Every glider is balanced in a tank before delivery, and a customer's sensors in the nose change that balance. About 1.8 kg of ballast therefore sits in the bow, to be taken out in steps of some 0.2 kg. It goes on two M6 studs, 60 mm apart on a line that passes 60 mm under the hull's axis, tilted 11°. They stand 67 mm proud of a flat plate, of which a thin disc and a nut need 8. Ballast hung low also keeps the glider upright.

A leak probe at the bottom of the plate begins 85 mm from the axis. The hull is dry but may leak salt water. At eight a glider, that makes 320 a year.

Eight equal plates give the steps. Each must weigh about 220 g and take no more than 7 mm of stud, so I choose stainless steel 316: 6 mm thick, the stack is 48 high. Aluminium would need three times that and run off the studs. Plain steel would rust after a leak.

The outline puts the metal low. Its top is a straight edge 38 below the axis and 136 wide. Its bottom follows an arc of radius 83.5, which clears the leak probe by nearly 2 mm. The area is 4,630 mm², and × 6 mm × 8 g/cm³ that makes 222 g.

Two Ø6.6 holes drop over the studs with 0.6 mm to spare, so plates come off by hand once the nuts are undone. A laser cuts outline and holes from sheet in one go, with no tool to pay for, and tumbling takes off the sharp edges.

The model, in CadQuery:

```python
"""Trim weight. The origin lies on the hull's axis; the plate is drawn level, without the 11° tilt that the studs give it."""

import math
import cadquery as cq

TRIM_T = 6
TRIM_HOLES = [(-30, -60), (30, -60)]
CLEARANCE = {3: 3.4, 4: 4.5, 5: 5.5, 6: 6.6}

TRIM_HOLE_D = CLEARANCE[6]

weight = (
    cq.Workplane("XY")
    .moveTo(68, -38)
    .lineTo(-68, -38)
    .lineTo(-68, -48)
    .threePointArc((0, -48 + math.sqrt(83.5**2 - 68**2) - 83.5), (68, -48))
    .close()
    .pushPoints(TRIM_HOLES)
    .circle(TRIM_HOLE_D / 2)
    .extrude(TRIM_T)
)

result = weight
```
